A motor charges a spring by turning a camshaft. This cam tells a microswitch when to stop the motor.

- The shaft has a diameter of 15.94 mm with two flats 12.94 mm apart. At 0° one flat faces the switch.
- The switch's plunger is 3.2 mm wide and points at the shaft's axis. Pressed, its tip is 14 mm from the axis; released, 12 mm.
- The plunger stays pressed from 0°, and must be free across its whole width at 292°. The shaft comes to rest at 296°.
- When the spring is released, the shaft runs on to 360° in a fraction of a second. The plunger must be pressed again by then, without a blow from the side.
- Along the shaft there are 3.3 mm between a bush and a retaining clip 23 mm across. The plunger's middle lies 0.55 mm from the bush. Seen from the clip, the shaft turns clockwise.
- Dry running, 8,000 turns, 20,000 cams a year.

Acetal slides dry on a small plunger and moulds to size without further work. The cam is a disc of 28 mm diameter, 3 mm thick, with one flat cut 12 mm from the axis: the rim presses the plunger, the flat frees it.

One end of the flat is a step, and its place sets the switching angle. Without play, the step would have to lie, at rest, half the plunger's width plus 4° of rim beyond the plunger's middle: 1.6 + 14 sin 4° = 2.6 mm. The play in the bore, 0.08 mm a side on flats that reach 4.65 mm from their middle, lets the cam lag by 1°, and the plunger would then be free only at 293°. So the step lies at 1.6 + 14 sin 5° = 2.8 mm, which frees the plunger at 292° when the cam lags, and at 291° when it doesn't.

The other end needs no shaping. The flat simply runs out into the rim at about 31°, a ramp that has lifted the plunger fully again by 327° as the shaft runs on.

The bore is 16.1 mm with flats 13.1 mm apart, so it slips on by hand. It slips on just as well half a turn out or back to front, and the motor then stops before the spring is charged. To show the right way, the face toward the clip has a sunk line, 1 mm wide and 0.3 mm deep, from the clip's edge to the rim, where the cam faces the plunger at 0°. The cam is fitted with the shaft at 0°, the line in sight and pointing to the plunger's side; the clip leaves it visible. The plunger reaches 0.55 + 1.6 = 2.15 mm from the bush and the line starts at 2.7 mm, so they never meet. The gate sits on one face near the rim, outside the clip, where its mark touches nothing.

The part in CadQuery (millimetres):

```python
"""Switch cam. It holds the motor's switch pressed. Even when it lags by the bore's play, its step has passed the plunger's whole width at 292 degrees, 4 before the shaft comes to rest.

Z is the shaft's axis, and z = 0 the face toward the clip. With the shaft at 0 degrees, +X points at the plunger."""

from math import radians, sin
import cadquery as cq

CHARGED = 296
CAMSHAFT_D = 16
CAMSHAFT_FLATS = 13
SWITCH_CAM_R, SWITCH_CAM_T, SWITCH_LIFT, SWITCH_STEP, LIMIT_PLUNGER_D = 12, 3, 2, 292, 3.2
SWITCH_LAG = 1  # degrees that the bore's play lets the cam lag
CLIP_D = 23
LINE_W, LINE_DEPTH = 1, 0.3


def two_flats(d, flats, t):
    return (
        cq.Workplane("XY")
        .circle(d / 2)
        .extrude(t)
        .intersect(cq.Workplane("XY").rect(flats, 2 * d).extrude(t))
    )


rim = SWITCH_CAM_R + SWITCH_LIFT
step = LIMIT_PLUNGER_D / 2 + rim * sin(radians(CHARGED - SWITCH_STEP + SWITCH_LAG))

relief = (
    cq.Workplane("XY")
    .center((SWITCH_CAM_R + 2 * rim) / 2, (step - rim) / 2)
    .rect(2 * rim - SWITCH_CAM_R, step + rim)
    .extrude(SWITCH_CAM_T)
    .edges("|Z")
    .fillet(0.5)
    .rotate((0, 0, 0), (0, 0, 1), -CHARGED)
)

# shows the right way on: toward the clip, and toward the plunger at 0 degrees
line_start, line_end = CLIP_D / 2, rim + 1
line = (
    cq.Workplane("XY")
    .center((line_start + line_end) / 2, 0)
    .rect(line_end - line_start, LINE_W)
    .extrude(LINE_DEPTH)
)

cam = (
    cq.Workplane("XY")
    .circle(rim)
    .extrude(SWITCH_CAM_T)
    .cut(relief)
    .cut(two_flats(CAMSHAFT_D + 0.1, CAMSHAFT_FLATS + 0.1, SWITCH_CAM_T))
    .cut(line)
)

result = cam
```
